The screen housing on a robot's mast needs a back that joins it to the mast and carries the electronics inside. Datum: the plate's middle, x across, y up its face; it leans back 30 degrees.

- Mast: two steel side walls, 1.5 mm thick, end against the plate's back, from its lower edge up to y = 40, with outer faces at x = ±77.5.
- Housing: it surrounds the plate with a clear opening of 207 x 177 mm and corners of 17.5 mm radius. Four M4 screws from behind hold it, at (±88, ±76).
- Computer board: four M3 holes on 92 x 56 mm, centred at y = 10, with 6 mm of air under it.
- Leads: four come up the mast, through a grommet for a 35 mm hole at y = -54.
- Loudspeaker: 48 x 26 mm, at y = 68, sounding to the rear.

Someone may push the screen with 100 N. Make 600 a year.

The plate has to be welded to thin steel walls, so it is steel too: DC01, laser cut, flat, with every hole in the same cut.

It measures 206.2 x 176.2 mm with corners of 17.1 mm, 0.4 mm inside the housing all round, so the housing slips over it after welding and coating.

The housing's screws are 10.5 mm outside the mast's walls, where a driver reaches them from behind. The upper two also stand 36 mm above the walls' ends, so their lever is 38 mm. A quarter of 100 N there is about 1 N m per screw, for which 2 mm of thickness is ample.

The board stands on four clinch standoffs, pressed into 4.2 mm holes; they give the 6 mm of air and need no nuts behind. The 35 mm cable hole lies between the mast's walls, so the leads stay hidden. Six slots of 16 x 3 mm let the sound out and keep fingers off the loudspeaker.

The model, in FreeCAD:

```python
"""Head plate."""

import FreeCAD as App
import Part
from FreeCAD import Vector

COVER_GAP = 0.4
HEAD_W = 212
HEAD_H = 182
HEAD_R = 20
HEAD_WALL = 2.5
HEAD_PLATE_T = 2
BOSSES = (176, 152)
HEAD_HOLE_D, HEAD_HOLE_V = 35, -54
TABLET_HOLES = (92, 56)
TABLET_V = 10
SPEAKER_V = 68
CLEAR = {3: 3.4, 4: 4.5, 5: 5.5, 6: 6.6, 8: 9}  # ISO 273 clearance holes
STANDOFF_D = 4.2
SIDES = (1, -1)


def grid(size, x=0, y=0):
    """The four corners of a hole pattern about (x, y)."""
    return [(x + i * size[0] / 2, y + j * size[1] / 2) for i in SIDES for j in SIDES]


def hole(d, x, y):
    """A round cutter through the plate at (x, y)."""
    return Part.makeCylinder(d / 2, HEAD_PLATE_T, Vector(x, y, 0))


def slot(length, width, x, y):
    """An upright slot cutter through the plate, centred on (x, y)."""
    r = width / 2
    h = length / 2 - r
    a, b = Vector(x + r, y - h, 0), Vector(x + r, y + h, 0)
    c, d = Vector(x - r, y + h, 0), Vector(x - r, y - h, 0)
    outline = Part.Wire([
        Part.LineSegment(a, b).toShape(),
        Part.Arc(b, Vector(x, y + h + r, 0), c).toShape(),
        Part.LineSegment(c, d).toShape(),
        Part.Arc(d, Vector(x, y - h - r, 0), a).toShape(),
    ])
    return Part.Face(outline).extrude(Vector(0, 0, HEAD_PLATE_T))


inset = HEAD_WALL + COVER_GAP
w, h = HEAD_W - 2 * inset, HEAD_H - 2 * inset
plate = Part.makeBox(w, h, HEAD_PLATE_T, Vector(-w / 2, -h / 2, 0))
corners = [e for e in plate.Edges if abs(e.CenterOfMass.z - HEAD_PLATE_T / 2) < 1e-6]
plate = plate.makeFillet(HEAD_R - inset, corners)

cutters = [hole(CLEAR[4], x, y) for x, y in grid(BOSSES)]
cutters += [hole(STANDOFF_D, x, y) for x, y in grid(TABLET_HOLES, 0, TABLET_V)]
cutters.append(hole(HEAD_HOLE_D, 0, HEAD_HOLE_V))
cutters += [slot(16, 3, 6 * (i - 2.5), SPEAKER_V) for i in range(6)]  # sound slots

result = plate.cut(cutters)
Part.show(result)
```
